The foot of a removable side panel on a warehouse vehicle needs something to be screwed to. An upright steel rib, 4 mm thick, ends 275 mm from the vehicle's centreline with its top edge 51.5 mm above the floor; the panel's 1.5 mm lip has its upper face at that same height, runs from 278 to 302 mm out, and takes an M5 screw from below at 286 mm. During assembly a suspension arm slides in sideways over this spot, its underside at 62 mm. The load is the panel's weight and the screw's pull. We need 600 a year.

The lug must bridge from the rib's end to the screw and stay low enough for the arm. A flat piece of S235, 20 x 44 x 5 mm, does both. It is laser-cut, welded on top of the rib and tapped afterwards, so that welding heat doesn't spoil the thread.

It starts 254 mm out, which puts 21 mm of its length on the rib, and ends at 298 mm, 2.5 mm short of the panel's inner face. The M5 hole lies 12 mm from the outer end.

Five millimetres of thickness gives six turns of thread without a nut, which nobody could reach once the arm is in. The top is then at 56.5 mm, 5.5 mm under the arm as it slides in. The corners are rounded to 3 mm.

The part in CadQuery (millimetres):

```python
"""Panel lug. Welded on the end of a wing rib, low enough for the rocker to slide in over it; about the side panel's screw."""

import cadquery as cq

TAB_T = 5
OUTRIGGER_Y = 298
PANEL_LUG = (20, 44)
PANEL_SCREW_Y = 286

wide, long = PANEL_LUG
lug = (
    cq.Workplane("XY")
    .center(0, OUTRIGGER_Y - PANEL_SCREW_Y - long / 2)
    .rect(wide, long)
    .extrude(TAB_T)
    .edges("|Z")
    .fillet(3)
)
lug = lug.cut(cq.Workplane("XY").circle(5 / 2).extrude(TAB_T))

result = lug
```
